A corrugated conduit hangs in a free loop beside a robot's swinging link arm, and its upper end must be held 100 mm above two faced pads on the arm's back. Take the point below the held end, level with the pads, as datum, x along the conduit and y across it. The pads are 26 mm across, stand 1 mm proud and have an M6 thread each, at x = 67.8, y = 4.7 mm and at x = 65.8, y = 38.3 mm. The conduit is held by a bought clip with an M8 stud 9 mm long; the clip's base stands 30 mm to the side of the conduit's centre, toward negative y. The loop weighs about 0.5 kg, but allow 50 N in case it catches. Oil mist is present. One per robot, 1,000 a year.

The clip wants an upright face 30 mm beside the conduit, and the threads lie to one side of it. One bend in 3 mm steel gives both faces, and the laser cuts the slanting shape between them at no extra cost.

The foot is 52 mm wide and reaches 82 mm across, under both screws. The nearer screw lies almost 35 mm from the upright, so a key has room. From the foot the upright leans over to a head 44 mm wide at its 9 mm hole, which lies 100 mm above the pads.

A pull of 50 N at the clip bends the upright at its foot with 5 N m: 5,000 / (52 x 3² / 6) = 64 MPa, well within S235. The stud passes 3 mm of plate and leaves 6 mm for a thin nut. The upright's corners are rounded so that they don't cut the conduit, and the bracket is painted. A swinging loop could rub on the foot's two free corners as well, and square ones would cut it, so both are rounded to 10 mm in the blank.

The part in build123d (millimetres):

```python
"""Conduit bracket."""

import math
from collections import namedtuple
from build123d import *

X, Y, Z = Vector(1, 0, 0), Vector(0, 1, 0), Vector(0, 0, 1)
PITCH = {2: 0.4, 3: 0.5, 4: 0.7, 5: 0.8, 6: 1, 8: 1.25, 10: 1.5, 12: 1.75, 14: 1.5, 16: 1.5, 20: 1.5}
TAP_DRILL = {3: 2.5, 4: 3.3, 5: 4.2, 6: 5, 8: 6.8, 10: 8.5, 12: 10.2, 14: 12.5, 16: 14.5, 20: 18.5}
CLEARANCE = {3: 3.4, 4: 4.5, 5: 5.5, 6: 6.6, 8: 9, 12: 13.5}
DRILL_POINT = 140
ARM_BACK = 150
CLAMP_REACH = 30
LOOP_AT = (45, 110)
LOOP_HEIGHT = 100
LOOP_TURN = 40
LOOP_SCREWS, LOOP_ROOT, LOOP_FOOT, LOOP_HEEL, LOOP_HEAD, LOOP_THICK = [(5, 165), (32, 185)], (30, 82), 82, 16, 16, 3


def polar(r, angle, centre=(0, 0)):
    return (centre[0] + r * math.cos(math.radians(angle)), centre[1] + r * math.sin(math.radians(angle)))


def across(way, level):
    """The plane square to an axis at that level; it is drawn on in y z, x z or x y."""
    return Plane.YZ.offset(level) if way.X else Plane.XZ.offset(-level) if way.Y else Plane.XY.offset(level)


def spot(way, level, pair=(0, 0)):
    return across(way, level).from_local_coords(tuple(pair))


def spots(way, level, pairs):
    return [spot(way, level, p) for p in pairs]


def frame(at, way, x=None):
    return Location(Plane(origin=at, x_dir=x or (Y if abs(way.X) > 0.99 else (X - way * way.X)), z_dir=way))


def rounded(corners, inset=0):
    """For each corner (u, v, radius) of a polygon drawn in by inset: its arc's start, middle and end, and the radius, negative clockwise."""
    points = [Vector(c[0], c[1]) for c in corners]
    sense = math.copysign(1, sum(a.cross(b).Z for a, b in zip(points, points[1:] + points[:1])))
    arcs = []
    for k, corner in enumerate(corners):
        a, b = (points[k] - points[k - 1]).normalized(), (points[(k + 1) % len(points)] - points[k]).normalized()
        turn = math.atan2(a.cross(b).Z, a.dot(b))
        side = math.copysign(1, turn)
        tip = points[k] + Z.cross(a + b) * (sense * inset / (1 + a.dot(b)))
        radius = max(corner[2] - inset * side * sense, 0.5) if len(corner) > 2 and corner[2] else 0
        leg = radius * math.tan(abs(turn) / 2)
        middle = tip + (b - a).normalized() * radius * (1 / math.cos(turn / 2) - 1) if radius else tip
        arcs.append((tip - a * leg, middle, tip + b * leg, radius * side))
    return arcs


def outline(corners, inset=0):
    """A polygon with rounded corners, as a face."""
    arcs = rounded(corners, inset)
    with BuildSketch(mode=Mode.PRIVATE) as sketch:
        with BuildLine():
            for before, (start, middle, end, radius) in zip(arcs[-1:] + arcs, arcs):
                if (start - before[2]).length > 1e-6:
                    Line(before[2], start)
                if radius:
                    ThreePointArc(start, middle, end)
        make_face()
    return sketch.face()


def turned(profile, at=(0, 0, 0), way=Z, mode=Mode.ADD):
    """Revolves corners (radius, height, fillet) about an axis."""
    return revolve(frame(at, way) * (Plane.XZ * outline(profile)), Axis(at, way), mode=mode)


def slab(corners, way, start, end, mode=Mode.ADD):
    """Extrudes an outline between two levels of an axis."""
    return extrude(across(way, min(start, end)) * outline(corners), abs(end - start), dir=[abs(v) for v in way], mode=mode)


Holes = namedtuple("Holes", "name way at d depth kind over sink through", defaults=("drill", 0, 0, False))  # drill, flat, tap or ream
Bore = namedtuple("Bore", "name way at d depth cored over lead", defaults=(0, 0, 0.5))
Groove = namedtuple("Groove", "name way level path width over")  # two points, or three on an arc


def pilot_drill(holes):
    """Diameter and depth of the drilling that comes before a tap or a reamer."""
    if holes.kind == "tap":
        return TAP_DRILL[holes.d], holes.depth + (0 if holes.through else 2.5 * PITCH[holes.d])
    if holes.kind == "ream":
        return round(holes.d - 0.2, 1), holes.depth + (0 if holes.through else 1)
    return holes.d, holes.depth


def machine(*features):
    """Cuts the features from the piece that is being built."""
    for f in features:
        if isinstance(f, Holes):
            (d, depth), r = pilot_drill(f), f.d / 2
            tip = 0 if f.kind == "flat" or f.through else d / 2 / math.tan(math.radians(DRILL_POINT / 2))
            mouth = [(f.sink / 2, 0), (r, r - f.sink / 2)] if f.sink else [(r, f.over)]
            pilot = [(d / 2, -f.depth), (d / 2, -depth)] if depth > f.depth else []
            cutter = turned([(0, f.over), *mouth, (r, -f.depth), *pilot, (0, -depth - tip)], mode=Mode.PRIVATE)
            with Locations(*[frame(p, f.way) for p in f.at]):
                add(cutter, mode=Mode.SUBTRACT)
        elif isinstance(f, Bore):
            r = f.d / 2
            mouth = [(r + f.lead, 0), (r, -f.lead)] if f.lead else [(r, f.over)]
            turned([(0, f.over), *mouth, (r, -f.depth), (0, -f.depth)], f.at, f.way, Mode.SUBTRACT)
        elif isinstance(f, Groove):
            with BuildSketch(across(f.way, f.level), mode=Mode.PRIVATE) as track:
                with BuildLine() as middle:
                    (Line if len(f.path) == 2 else ThreePointArc)(*f.path)
                SlotArc(middle.wire(), f.width)
            extrude(track.sketch, f.over, dir=f.way, mode=Mode.SUBTRACT)
        else:
            extrude(across(f.way, f.level) * outline(f.corners), f.over, dir=f.way, mode=Mode.SUBTRACT)


def drilled(name, way, level, pairs, d, depth, **more):
    return Holes(name, way, spots(way, level, pairs), d, depth, through=True, **more)


ARM_CLAMP_Y = ARM_BACK + 1


def angle_section(u, v, along, up, thick):
    """The section of a bent angle whose outer corner is at u, v; its inner radius is one thickness."""
    a, b = math.copysign(thick, along), math.copysign(thick, up)
    return [(u, v, 2 * thick), (u + along, v), (u + along, v + b), (u + a, v + b, thick), (u + a, v + up), (u, v + up)]


LOOP_SEAT, LOOP_BACK = frame(spot(Y, ARM_CLAMP_Y, LOOP_AT), Y, spot(Y, 0, polar(1, 90 + LOOP_TURN))), -CLAMP_REACH - LOOP_THICK
LOOP_HOLES = [tuple(Plane(LOOP_SEAT).to_local_coords(at))[:2] for at in spots(Y, ARM_CLAMP_Y, LOOP_SCREWS)]
LOOP_FACE = [(LOOP_ROOT[0], 0), (LOOP_ROOT[1], 0), (LOOP_ROOT[1], 1.5 * LOOP_HEEL, 20), (LOOP_HEAD, LOOP_HEIGHT + LOOP_HEAD, 20),
             (-LOOP_HEAD, LOOP_HEIGHT + LOOP_HEAD, 12), (-LOOP_HEAD, LOOP_HEIGHT - LOOP_HEAD, 20), (LOOP_ROOT[0], LOOP_HEEL, 10)]

with BuildPart() as bracket:
    slab(angle_section(LOOP_BACK, 0, LOOP_FOOT, LOOP_HEIGHT + LOOP_HEAD, LOOP_THICK), X, -LOOP_HEAD, LOOP_ROOT[1])
    slab(LOOP_FACE, Y, LOOP_BACK, LOOP_BACK + LOOP_FOOT, Mode.INTERSECT)
    fillet(bracket.edges().filter_by(Axis.Z).group_by(Axis.Y)[-1], 10)  # the foot's free corners, where a swinging loop could rub
    machine(drilled("screw holes", -Z, 0, LOOP_HOLES, CLEARANCE[6], LOOP_THICK), drilled("clamp stud", -Y, LOOP_BACK, [(0, LOOP_HEIGHT)], CLEARANCE[8], LOOP_THICK))

result = bracket.part
```
